A drone's spray head hangs from an 18 mm tube. Design its housing, which keeps liquid off a small motor. Heights run down from the housing's top, on its axis.

- The tube enters 24 mm from above. An M3 bolt crosses it at 12 mm, square to the direction in which the feed tube lies. Liquid may run down inside the tube.
- A floor disc closes the bottom: 57.9 mm across, 4 mm thick, top face at 75.2 mm. It has three M2 threads in its rim, at half its thickness and 120 degrees apart. One is opposite the feed tube, which passes through the floor.
- On the floor stand the motor, 27 mm across and 19 mm high, and a controller 10 x 22 x 12 mm, centred 20 mm out.
- A 6 mm feed tube comes down from above, 20 mm out. An 8 mm round cable socket does the same, also 20 mm out, directly over the controller and 60 degrees round from the feed tube, clockwise seen from above.
- A spinning disc 76 mm across turns below, from 83 mm down.
- Floor, motor and spinning parts weigh 0.2 kg.
- Pesticide all over it; 1,600 a year.

Everything here is round about one axis, so I turn the housing from a 6061 billet in two chuckings, drill the side holes in a jig and anodise it.

The neck is 21 mm outside, with an 18.1 mm bore 24 mm deep for the tube. A 2 mm web is left under the bore, so liquid that runs down the tube can't reach the motor. A sloping shoulder then widens to 62 mm, narrower than the spinning disc.

The controller's outer corners reach 27.3 mm from the axis, so the room inside is 56.4 mm across. Below it the bore opens to 58 mm, and the step stops the floor at its height. The wall there is 2 mm, enough for the small load and for the countersinks of three M2 screws. Dry, the joint isn't tight: the floor has a gap of 0.05 mm all round, which draws liquid in. So I have the floor's rim, the three screws and the feed tube where it passes through the floor set in silicone sealant, of the neutral-cure kind, which gives off no acid to corrode the motor. The bore runs on 0.8 mm below the floor, and a bead lies in that corner. Whoever changes the motor cuts the sealant and renews it.

The feed tube and the cable socket pass through the shoulder in holes 0.1 mm larger than they are, where they can be glued in and sealed. The housing ends at 80 mm, 3 mm above the disc.

CAD program (CadQuery, mm):

```python
"""Atomizer housing. Z points up, and the housing's top is at z = -208. The stalk is the 18 mm tube."""

from math import cos, radians, sin
import cadquery as cq

CLEAR = {2: 2.4, 3: 3.4, 4: 4.5, 5: 5.5}
SMALL_SINK_D = 4.48
LEAD_IN = 0.5
TUBE_FIT = 0.1
STALK_D = 18
STALK_SOCKET_D = 21
STALK_SEAT = 8
STALK_BOLT = 12
NECK_TOP, NECK_BOTTOM, SHOULDER_Z, HOUSING_BOTTOM, HOUSING_D, HOUSING_WALL = -208, -248, -264, -288, 62, 2
STALK_L = -STALK_SEAT - NECK_TOP + 2 * STALK_BOLT
HOUSING_GROOVES = (-276, -282)
ATOMIZER_FLOOR_T = 4
THROAT_D, THROAT_WEB = 15, 2  # a web under the stalk keeps what runs down it off the motor
FLOOR_LIFT = 0.8  # the bore runs on below the floor, for a bead of neutral-cure silicone sealant
FEED_X = -20
FEED_D = 6
M8_D = 8


def polar(r, angle):
    return r * cos(radians(angle)), r * sin(radians(angle))


def turned(points):
    """A half section (radius, height), revolved about Z."""
    return cq.Workplane("XZ").polyline(points).close().revolve(360, (0, 0), (0, 1))


FLOOR_BOTTOM = HOUSING_BOTTOM + FLOOR_LIFT
FLOOR_TOP = FLOOR_BOTTOM + ATOMIZER_FLOOR_T
HOUSING_BORE = HOUSING_D - 2 * HOUSING_WALL
ATOMIZER_LEAD_ANGLE = 120
ATOMIZER_LEAD_AT = polar(-FEED_X, ATOMIZER_LEAD_ANGLE)
HOUSING_OUTSIDE = [(STALK_SOCKET_D / 2 - LEAD_IN, NECK_TOP), (STALK_SOCKET_D / 2, NECK_TOP - LEAD_IN), (STALK_SOCKET_D / 2, NECK_BOTTOM), (HOUSING_D / 2, SHOULDER_Z), (HOUSING_D / 2, HOUSING_BOTTOM)]
HOUSING_INSIDE = [(HOUSING_BORE / 2, HOUSING_BOTTOM), (HOUSING_BORE / 2, FLOOR_TOP), (HOUSING_BORE / 2 - 0.8, FLOOR_TOP), (HOUSING_BORE / 2 - 0.8, SHOULDER_Z - 0.5), (THROAT_D / 2, NECK_BOTTOM)]
STALK_END = -STALK_SEAT - STALK_L
THROAT_END = STALK_END - THROAT_WEB
HOUSING_WEB = [(THROAT_D / 2, THROAT_END), (0, THROAT_END), (0, STALK_END)]
HOUSING_SOCKET = [((STALK_D + TUBE_FIT) / 2, STALK_END), ((STALK_D + TUBE_FIT) / 2, NECK_TOP - LEAD_IN), ((STALK_D + TUBE_FIT) / 2 + LEAD_IN, NECK_TOP)]
GROOVE = (1.5, 0.6)  # width, depth


def floor_screw(d, floor_z):
    """A countersunk screw hole in the rim of the atomizer's floor, on the +X side."""
    outer = d / 2 + LEAD_IN
    sink_r = SMALL_SINK_D / 2 + LEAD_IN
    inner = d / 2 - 2 * HOUSING_WALL
    return (
        cq.Workplane("XZ", origin=(0, 0, floor_z + ATOMIZER_FLOOR_T / 2))
        .polyline([
            (inner, 0),
            (outer, 0),
            (outer, sink_r),
            (outer - (sink_r - CLEAR[2] / 2), CLEAR[2] / 2),
            (inner, CLEAR[2] / 2),
        ])
        .close()
        .revolve(360, (0, 0), (1, 0))
    )


housing = turned(HOUSING_OUTSIDE + HOUSING_INSIDE + HOUSING_WEB + HOUSING_SOCKET)

grooves = (
    cq.Workplane("XZ")
    .pushPoints([(HOUSING_D / 2, z) for z in HOUSING_GROOVES])
    .rect(2 * GROOVE[1], GROOVE[0])
    .revolve(360, (0, 0), (0, 1))
)
housing = housing.cut(grooves)

stalk_bolt = (
    cq.Workplane("XZ", origin=(0, 0, NECK_TOP - STALK_BOLT))
    .circle(3.2 / 2)
    .extrude(STALK_SOCKET_D, both=True)
)
housing = housing.cut(stalk_bolt)

shoulder_holes = (
    cq.Workplane("XY", origin=(0, 0, SHOULDER_Z))
    .moveTo(FEED_X, 0)
    .circle((FEED_D + TUBE_FIT) / 2)
    .moveTo(*ATOMIZER_LEAD_AT)
    .circle((M8_D + TUBE_FIT) / 2)
    .extrude(NECK_BOTTOM - SHOULDER_Z)
)
housing = housing.cut(shoulder_holes)

screw = floor_screw(HOUSING_D, FLOOR_BOTTOM)
for angle in (0, 120, 240):
    housing = housing.cut(screw.rotate((0, 0, 0), (0, 0, 1), angle))

result = housing
```
